On each side of a tabletop scanner, a camera sticks out through the side wall and needs a cover, 120 a year. The wall is a 2 mm sheet with a round hole of 350 mm. From the hole's centre and the wall's inner face, the camera and its bracket fill a space that reaches 110 mm outward; it is 150 mm in radius at the wall, and 100 mm from 45 mm outward. Behind the wall, at the hole's lower edge, the bracket comes to 3.5 mm from the wall's inner face. The cover may stand out by 200 mm at most, must withstand a knock from someone passing, and must show no fastener outside. It is fitted from inside, before the wall goes on the machine.

A half ball clears the camera's corners, has no edge to catch a sleeve, and is stiff although it is thin. At 120 a year I vacuum form it from ABS over one simple ball on a plate, and trim it to its flange.

The ball is 348 mm across, 1 mm inside the hole all round, and reaches 168 mm out from the wall's inner face. At 100 mm from the axis its inside is still about 135 mm high, 25 mm more than the camera needs.

Its centre lies 6 mm below the flange's face, so it is slightly less than a half ball. The wall then leans in by 2° at its foot, and the part comes off the mould. The flange is 360 mm square and lies behind the sheet, where it is glued. It laps the hole by 5 mm at the middle of each side and by far more at the corners. The ball has 1.9 times the area of the circle it is drawn from, so a 2.3 mm sheet would leave it at 1.2 mm on average, and thinner at the foot. I form it from 3 mm sheet, which leaves about 1.5 mm on average, the thickness in the program; it is more at the crown and less at the foot, where I ask for 1.2 mm at least; for that, the hot sheet is blown up into a bubble before the mould's ball rises into it. The mould's ball is 345 mm across, which keeps the gap in the hole between 1 and 2 mm. The flange is 3 mm thick at most, and clears the bracket by 0.5 mm less the glue; a thicker sheet could touch it. Where the ball is 1.2 mm thick, a push of 100 N on one point folds in a dimple of about (100 × 173 / (1.8 × 2200 × 1.2^2.5))² = 8 mm, which springs back, and the camera is at least 14 mm away. At 1 mm thick the dimple would be 19 mm deep, and could touch the camera.

CAD program (build123d, mm):

```python
"""Dome."""

from functools import cache
from build123d import *

DOME_D = 348
DOME_H = 168
DOME_WALL, DOME_FLANGE, DOME_FLANGE_T = 1.5, 360, 3  # formed from 3 mm sheet; the ball is drawn at its average, and is 1.2 at least


def pair(half, middle=0):
    return middle - half, middle + half


def block(xs, ys, zs, mode=Mode.ADD):
    with Locations((sum(xs) / 2, sum(ys) / 2, sum(zs) / 2)):
        Box(abs(xs[1] - xs[0]), abs(ys[1] - ys[0]), abs(zs[1] - zs[0]), mode=mode)


@cache
def make_dome():
    """Nearly a half ball, which comes through the side panel; its flange lies behind it."""
    with BuildPart() as dome:
        block(pair(DOME_FLANGE / 2), pair(DOME_FLANGE / 2), (-DOME_FLANGE_T, 0))
        with Locations((0, 0, DOME_H - DOME_D / 2)):
            Sphere(DOME_D / 2)
            Sphere(DOME_D / 2 - DOME_WALL, mode=Mode.SUBTRACT)
        split(bisect_by=Plane.XY.offset(-DOME_FLANGE_T))
    return dome.part


result = make_dome()
```
